A laser head's housing, 100 x 96 mm outside with 10 mm corner radii, is closed at top and bottom by one and the same piece, so 200 a year are needed. From the centre of that outline, the housing has M4 threads at x ±42, y ±40, and the beam runs at (10, -24); there each piece carries a tube with an M32x1 thread and a 42 mm shoulder, a camera above and the lens with its gas nozzle below. The worst load is a careless push of 50 N on the nozzle, about 170 mm below the housing, and neither dust nor stray light may get in.

Both tubes use the same thread on the same axis, so one plate with a through thread can serve at either end without being turned over. That doubles the batch and halves the drawings.

I mill it from 6061 plate, 6 mm thick, to the housing's own outline, so it closes flush. The M32x1 thread runs through the full thickness. The tubes' shoulders, not the thread, set them square.

A 50 N push at 170 mm makes 8.5 N m. It pries the tube about the edge of its shoulder, and the far side of the thread, 37 mm away, holds 8.5 / 0.037 = 230 N. That is little for a thread of this diameter.

At its nearest the thread leaves 8 mm of plate to the edge. The four 4.5 mm screw holes sit well outside the 42 mm shoulders, so a screwdriver reaches them with the tubes in place.

The part in FreeCAD (millimetres):

```python
"""Head plate."""

import FreeCAD as App
import Part
from FreeCAD import Vector


def pair(half, middle=0):
    return [middle - half, middle + half]


CLEAR = {3: 3.4, 4: 4.5, 5: 5.5, 6: 6.6, 8: 9, 10: 11}
COLUMN_X = -5
BEAM_X, HEAD_BACK = 5, 72
AXIS_X = BEAM_X - COLUMN_X
HEAD_W = 100
HEAD_D = 96
HEAD_R = 10
HEAD_PLATE_T = 6
HEAD_CORNERS = [(x, y) for x in pair(HEAD_W / 2 - 8) for y in pair(HEAD_D / 2 - 8)]
BARREL_THREAD = 32


def bore(shape, places, d, depth):
    return shape.cut([Part.makeCylinder(d / 2, depth, Vector(x, y, 0)) for x, y in places])


def slab(length, width, zs, radius, centre=(0, 0)):
    """A rectangle with round corners, between two heights."""
    corner = Vector(centre[0] - length / 2, centre[1] - width / 2, zs[0])
    box = Part.makeBox(length, width, zs[1] - zs[0], corner)
    middle = (zs[0] + zs[1]) / 2
    upright = [e for e in box.Edges if abs(e.CenterOfMass.z - middle) < 1e-6]
    return box.makeFillet(radius, upright)


BEAM_IN_HEAD = (AXIS_X, HEAD_D / 2 - HEAD_BACK)

plate = slab(HEAD_W, HEAD_D, (0, HEAD_PLATE_T), HEAD_R)
plate = bore(plate, HEAD_CORNERS, CLEAR[4], HEAD_PLATE_T)
plate = bore(plate, [BEAM_IN_HEAD], BARREL_THREAD, HEAD_PLATE_T)  # M32x1

result = plate
Part.show(result)
```
